Please design the upright that carries a light curtain bar at the front of a press, one each side, 24 a year.

It is welded to two arms that reach forward from the machine. Each arm is 60 wide and 30 high, and they are centred 760 and 1,305 above the datum. The upright goes on their inner sides; the arms end at depth 680.

The curtain bar weighs 1.9 kg, is 40 wide and stands 52 inward. It is fixed by M5 screws from the inner side at depth 640, heights 205 and 1,495, and must be replaceable without reaching behind. Carts and people knock against this corner, so shield the bar from the front and allow for 200 N sideways at the lower end.

The bar's screws lie 1,290 mm apart while the arms are only 545 apart, so the upright overhangs by more than half a metre at the bottom. A flat 3 mm strip would be far too limp there. Folding it to an angle solves that: a 71.5 mm web against the arms and a 55 mm flange turned inward before the bar. 200 N at a lever of 555 mm gives 111 N m and about 56 MPa, which S235 carries.

The bar reaches 52 mm inward of the web, and a flange turned outward would leave all of that open to the front. Turned inward and 55 mm wide over the web, the flange ends flush with the bar's inner face: it covers the whole bar and stays out of the light beams. Its front stands 29 mm ahead of the bar, so it takes the knocks first. It clears the arm ends by 6 mm, so the bend begins beyond them and the web lies flat on the arms.

The flange doesn't cover the arm ends or the outer side of the web. The arms' designer is asked for 60 x 30 plugs in the open ends, and the wiring's designer to lead the bar's cable up behind the bar, on the inner side.

It is laser-cut S235, 3 mm thick, with one bend of 4 mm inside radius, and 1,320 mm long, 15 mm past each screw. Two 6.4 mm holes take M5 clinch nuts, so the curtain can be changed from the inner side alone.

CAD program (build123d, mm):

```python
"""Curtain guard. Its web lies against the stubs' inner sides, its flange turns inward before the curtain, flush with the curtain's inner face."""

from build123d import *

STUB_Y = (20, 680)
CURTAIN_Z, CURTAIN_L, CURTAIN_Y, GUARD_T, GUARD_W, GUARD_FLANGE, GUARD_L = 850, 1220, 640, 3, 70, 55, 1320
CURTAIN_SCREWS = [(CURTAIN_Y, CURTAIN_Z + k * (CURTAIN_L / 2 + 35)) for k in (-1, 1)]
SHEET, SHEET_R = 2, 2
CLINCH_HOLE = {4: 5.4, 5: 6.4, 6: 8.7}
DOWN = (Align.CENTER, Align.CENTER, Align.MAX)
WAY = {sign + name: Vector(*(float(sign + "1") * (name == other) for other in "XYZ")) for sign in "+-" for name in "XYZ"}


def on(face, level, points=((0, 0),), across=None):
    """Places on the face that looks along +X, -Y, ...; points give the other two coordinates in their order, and z looks out of the face."""
    k = "XYZ".index(face[1])
    return [Plane((*p[:k], level, *p[k:]), x_dir=WAY[across or ("+Y" if k == 0 else "+X")], z_dir=WAY[face]).location for p in points]


def about(middle, size):
    return middle - size / 2, middle + size / 2


def sketch_plane(axis, level):
    """A plane across the axis whose sketch coordinates are the other two in their order."""
    return {"X": Plane.YZ.offset(level), "Y": Plane.XZ.offset(-level), "Z": Plane.XY.offset(level)}[axis]


def folded(axis, span, middle, t=SHEET, r=SHEET_R):
    """Sheet t thick, folded along the line middle with inside radius r."""
    with BuildSketch(sketch_plane(axis, span[0]), mode=Mode.PRIVATE) as shape:
        with BuildLine():
            FilletPolyline(*middle, radius=r + t / 2)
        trace(line_width=t)
    extrude(shape.sketch, span[1] - span[0], dir=WAY["+" + axis])


def drill(places, d, depth):
    with Locations(*places):
        Cylinder(d / 2, depth, align=DOWN, mode=Mode.SUBTRACT)


x, y = -GUARD_T / 2, STUB_Y[1] + GUARD_T / 2 + 2 * GUARD_T
with BuildPart() as guard:
    folded("Z", about(CURTAIN_Z, GUARD_L), [(x, y - GUARD_W), (x, y), (-GUARD_FLANGE, y)], GUARD_T, GUARD_T + 1)
    drill(on("+X", 0, CURTAIN_SCREWS), CLINCH_HOLE[5], GUARD_T)

result = guard.part
```
